Every press of a repeating pipette pushes this toothed bar down by whole teeth, and the bar takes the syringe plunger with it. Datum: the fixing screw is z 0, and x runs back from the housing's seam (mm).

- Teeth face the back, with flats that a pawl pushes down on. Pitch 1, first flat at z 9.7, 49 steps above it. Error per step at most 0.03.
- The bar must end less than 1 above the last flat, so that the pawl finds nothing there when a dose is short.
- Pawl: tip reaches x −4.65 in a tooth and rests at x −3.1, clear of the bar.
- Guide channel: 4.3 wide, bed at x −7.2.
- Plunger holder: socket 7.2 wide, from z −4.3 to 4.7, floor at x 2.6; a 2.9 tapping screw comes through it and reaches x −3.3.
- Load 25 N on one tooth.

Pitch is the dose here, so the material has to shrink little and evenly. Glass-filled PPS does, and moulding puts all the teeth in one half of the tool, where a parting line cannot shift them. The gate is under the fixing block, so the fibres run along the bar.

The bar is 4 mm wide and 3 mm thick, which leaves 0.15 mm of play a side in the channel. Its crests are at x −4.1, 1 mm clear of the resting pawl. Teeth are 0.6 mm deep and the pawl bears on 0.55 mm of that: 25 / (0.55 x 3.9) = 12 MPa. At its root a tooth is 0.9 mm high, so shear is about 7 MPa.

The bar ends 0.65 mm above the last flat. Its top corners are chamfered and its front edge bevelled to lead it through the guides.

The block, 7 mm wide and 8.6 mm high, keys into the socket and passes the pawl's push straight to it, so the screw carries none of that push. The screw reaches nearly 6 mm into the block, point included.

The part in build123d (millimetres):

```python
"""Rack. Teeth face the back, flat flank up; it ends just above the last; z = 0 is its screw"""

from build123d import *

DRAFT = 0.6
PITCH = 1
TOOTH_DEPTH = 0.6
FILL = 49
PILOT_FILLED = 2.5
HEAD_D = 7
RACK_BACK, RACK_CREST, RACK_HALF, RACK_END, PAWL_END = -7.1, -4.1, 2, 0.65, 104
HOLDER_Z = 68.5
POCKET_HALF = HEAD_D / 2 + 0.1
SOCKET_Z = 21.5
RACK_SCREW_Z = 25.8
WEB_X = (2.6, 4.2)


def drafted(sketch, amount, angle=DRAFT):
    """The sketch extruded with draft: it narrows on its way, or widens if the angle is negative."""
    solids = []
    for face in sketch.faces():
        way = face.normal_at() * (1 if amount > 0 else -1)
        prism = Solid.extrude(face, way * abs(amount))
        walls = [f for f in prism.faces() if abs(f.normal_at().dot(way)) < 0.5]
        solids.append(prism.draft(walls, Plane(face.center(), z_dir=way), angle))
    return solids


def pull(part, amount, angle=DRAFT, mode=Mode.ADD):
    """Extrudes the part's last sketch with draft."""
    faces, part.pending_faces, part.pending_face_planes = part.pending_faces, [], []
    add(drafted(Sketch(faces), amount, angle), mode=mode)


def rib(tip, root, ys, zs, angle=DRAFT):
    """A rib or pocket along x. Its sizes hold at the tip and it widens toward the root."""
    face = Face.make_rect(ys[1] - ys[0], zs[1] - zs[0], Plane((tip, sum(ys) / 2, sum(zs) / 2), (0, 1, 0), (1, 0, 0)))
    return drafted(face, root - tip, -angle)


def pegs(tip, root, d, places, angle=DRAFT):
    """Bosses or holes along x at (y, z), d across at the tip."""
    with BuildSketch(Plane.YZ.offset(tip)) as circles:
        with Locations(places):
            Circle(d / 2)
    return drafted(circles.sketch, root - tip, -angle)


def tooth_gaps(crest, first, count, half):
    """Gaps of a ratchet that faces the back, flat flanks up. The top one is open above."""
    with BuildSketch(Plane.XZ) as gaps:
        with Locations([(crest, first + k * PITCH) for k in range(count - 1)]):
            Polygon((-TOOTH_DEPTH, 0), (0.05, 0), (0.05, 0.9 * PITCH), (-TOOTH_DEPTH, 0.1 * PITCH), align=None)
        with Locations((crest - TOOTH_DEPTH, first + (count - 1) * PITCH)):
            Rectangle(1, 2 * PITCH, align=(Align.MIN, Align.MIN))
    return extrude(gaps.sketch, half, both=True, mode=Mode.PRIVATE)


first, foot = PAWL_END - HOLDER_Z - RACK_SCREW_Z, SOCKET_Z - RACK_SCREW_Z
top = first + FILL * PITCH + RACK_END
with BuildPart() as rack:
    with BuildSketch(Plane.YZ.offset(RACK_BACK)) as bar:
        Rectangle(2 * RACK_HALF, top, align=(Align.CENTER, Align.MIN))
        chamfer(bar.vertices().group_by(Axis.Y)[-1], 0.4)
    pull(rack, RACK_CREST - RACK_BACK)
    split(bisect_by=Plane((RACK_BACK, 0, top - 1), z_dir=(2, 0, -1)))  # bevels the front edge of the top end, to lead it through the guides
    add(tooth_gaps(RACK_CREST, first, FILL + 1, RACK_HALF + 1), mode=Mode.SUBTRACT)
    add(rib(WEB_X[0], RACK_BACK, (-POCKET_HALF + 0.1, POCKET_HALF - 0.1), (foot, -foot)))
    add(pegs(RACK_BACK + 1.6, WEB_X[0], PILOT_FILLED - 0.05, [(0, 0)], 0.5), mode=Mode.SUBTRACT)

result = rack.part
```
